The disc of this antenna is six level arms, unscrewed by hand for packing. Design the live hub that holds them.

Datum: the antenna's axis and the hub's underside, which faces the feed and should be plain. An insulating sleeve, 46 mm inside and 50 mm outside, is bonded over the lowest 6 mm, with three 2 mm pins under every other arm at height 3 mm, 6 mm long and sunk 0.2 mm. A spring socket for the feed, with a 2.53 mm barrel 6 mm long, is pressed in from below at the centre.

Each arm ends in a 7.96 mm shank, 11 mm long, of which 10 mm enters the hub; then come a 118° cone, which makes the contact, and an M5 stud that reaches in to radius 6.2 mm. The shank carries a 6 × 1 mm O-ring in a groove with a 6.4 mm floor, 3.5 mm inside the hub. Arms sit every 60°. On top goes a cover with an 11.9 mm pilot, 2.5 mm deep, a 12 × 1.5 mm O-ring and six M4 screws at radius 18 mm, between the arms.

Load: 10 N up or down, 293 mm out on any arm. Rain must stay out.

The shank must take the bending and the cone must touch all round, so each socket's bore, cone and thread have to share one axis. I turn the hub from 6061 bar, then drill, ream and tap each arm's hole at one station of a jig.

The sockets are 8 mm, reamed 10.5 mm deep, and the drill's own point leaves the 118° seat. Their threads run out into a central well, 12 mm wide and 8 mm deep, so taps clear their chips and a seized stud can be reached from above. A groove 1.15 mm deep squeezes the cover's O-ring by 23 %. The reamed bore squeezes each arm's O-ring by 20 %, which keeps rain out of socket and well.

The body is 50 mm across and 16.6 mm high, with 1.3 mm of metal over each socket. That roof is the thin spot, and wants a proof load. Below, a 45.8 mm spigot leaves 0.1 mm for glue in the sleeve. The feed's socket goes into a blind hole that stops 1.2 mm short of the well, so no water passes.

CAD program (FreeCAD, mm):

```python
"""Disc hub. Its plain underside is the middle of the disc; socket, cone and thread of an arm are cut in one line."""

import math
import FreeCAD as App
import Part
from FreeCAD import Vector

ways = 6
way_step = 360 // ways
arm_ways = [way_step // 2 + way_step * k for k in range(ways)]
lobe_ways = [way_step * k for k in range(ways)]  # midway between the arms
hub_d = 50
edge = 0.3  # broken edges
lead_in = 0.5
fit = 0.1  # play of pilots and slides, on the diameter
pitch = {2.5: 0.45, 3: 0.5, 4: 0.7, 5: 0.8}
tap_drill = {2.5: 2.05, 3: 2.5, 4: 3.3, 5: 4.2}
drill_angle, jig_drill_angle = 140, 118
chip_room = 2.5  # pitches of drilled hole under a blind thread
ream_stock, ream_spare = 0.2, 0.5  # of a blind reamed hole: on the diameter, and in depth
tube_d = 8
glue_gap = 0.1  # a side
thin_edge = 0.2  # on thin walls
socket_wall, socket_depth = 1.3, 11
socket_drill = tube_d - ream_stock  # its point leaves the cone on which a plug seats
well_d, well_depth = 12, 8
cover_screw, cover_screw_r = 4, 18
cover_thread = 7.5
cover_gland_d = 16.4
cover_gland_depth = 1.15
stud = 5
insulator_bore, insulator_lap = 46, 6
insulator_spigot_d = insulator_bore - 2 * glue_gap
dowel_d, dowel_len, dowel_sunk = 2, 6, 0.2  # three across each bonded lap
dowel_hole, dowel_depth = dowel_d + fit, dowel_len + dowel_sunk - (hub_d - insulator_spigot_d) / 2
dowel_ways = arm_ways[0::2]
contact_d = 2.5
contact_len = 6
overrun = 1  # of the cutting tools, out of the surface


def sin(angle):
    return math.sin(math.radians(angle))


def cos(angle):
    return math.cos(math.radians(angle))


def tan(angle):
    return math.tan(math.radians(angle))


def polar(r, way):
    return r * cos(way), r * sin(way)


def drill_depth(m, thread):
    return thread + chip_room * pitch[m]


def drill_tip(d, angle=drill_angle):
    return d / 2 / tan(angle / 2)


socket_z = insulator_lap + socket_wall + tube_d / 2
hub_h = socket_z + tube_d / 2 + socket_wall


def bore(d, depth):
    """A plain diameter toward -z from the origin."""
    return Part.makeCylinder(d / 2, depth + overrun, Vector(0, 0, -depth))


def blind_hole(d, depth, angle=drill_angle):
    """Drilled toward -z from the origin, ending in the drill's point."""
    tip = drill_tip(d, angle)
    return bore(d, depth).fuse(Part.makeCone(0, d / 2, tip, Vector(0, 0, -depth - tip)))


def mouth(d, size=edge):
    """The lead-in chamfer of a hole at the origin."""
    r = d / 2 + size
    return Part.makeCone(0, r + overrun, r + overrun, Vector(0, 0, -r))


def tapped_hole(m, thread):
    return blind_hole(tap_drill[m], drill_depth(m, thread)).multiFuse([bore(m, thread), mouth(m)])


def reamed_hole(d, length):
    """Blind, for a pressed barrel of that length."""
    return blind_hole(d - ream_stock, length + 2 * ream_spare).fuse(bore(d, length + ream_spare))


def from_above(r, at_ways, z):
    return [App.Placement(Vector(*polar(r, way), z), App.Rotation()) for way in at_ways]


def from_below(r, at_ways, z):
    turn = App.Placement(Vector(), App.Rotation(Vector(1, 0, 0), 180))
    return [place * turn for place in from_above(r, at_ways, z)]


def radial(r, at_ways, z):
    """Places whose z points away from the axis."""
    outward = App.Placement(Vector(r, 0, z), App.Rotation(Vector(0, 1, 0), 90))
    return [App.Placement(Vector(), App.Rotation(Vector(0, 0, 1), way)) * outward for way in at_ways]


def cut_at(body, tool, places):
    for place in places:
        body = body.cut(tool.transformed(place.toMatrix()))
    return body


# half section of the turned body, as (radius, height)
spigot_r, hub_r = insulator_spigot_d / 2, hub_d / 2
gland_r, well_r = cover_gland_d / 2, well_d / 2
gland_z, well_z = hub_h - cover_gland_depth, hub_h - well_depth
section = [
    (0, 0),
    (spigot_r - lead_in, 0),
    (spigot_r, lead_in),
    (spigot_r, insulator_lap),
    (hub_r - edge, insulator_lap),
    (hub_r, insulator_lap + edge),
    (hub_r, hub_h - edge),
    (hub_r - edge, hub_h),
    (gland_r + thin_edge, hub_h),
    (gland_r, hub_h - thin_edge),
    (gland_r, gland_z),
    (well_r + thin_edge, gland_z),
    (well_r, gland_z - thin_edge),
    (well_r, well_z),
    (0, well_z),
    (0, 0),
]
profile = Part.Face(Part.makePolygon([Vector(r, 0, z) for r, z in section]))
hub = profile.revolve(Vector(0, 0, 0), Vector(0, 0, 1), 360)

socket = blind_hole(socket_drill, socket_depth, jig_drill_angle).multiFuse([
    bore(tube_d, socket_depth - ream_spare),
    mouth(tube_d, lead_in),
    bore(stud, (hub_d - well_d) / 2 + stud / 4),
])
hub = cut_at(hub, socket, radial(hub_d / 2, arm_ways, socket_z))
hub = cut_at(hub, tapped_hole(cover_screw, cover_thread), from_above(cover_screw_r, lobe_ways, hub_h))
hub = cut_at(hub, reamed_hole(contact_d, contact_len), from_below(0, [0], 0))
hub = cut_at(
    hub,
    blind_hole(dowel_hole, dowel_depth, jig_drill_angle),
    radial(insulator_spigot_d / 2, dowel_ways, insulator_lap / 2),
)

result = hub.removeSplitter()
Part.show(result)
```
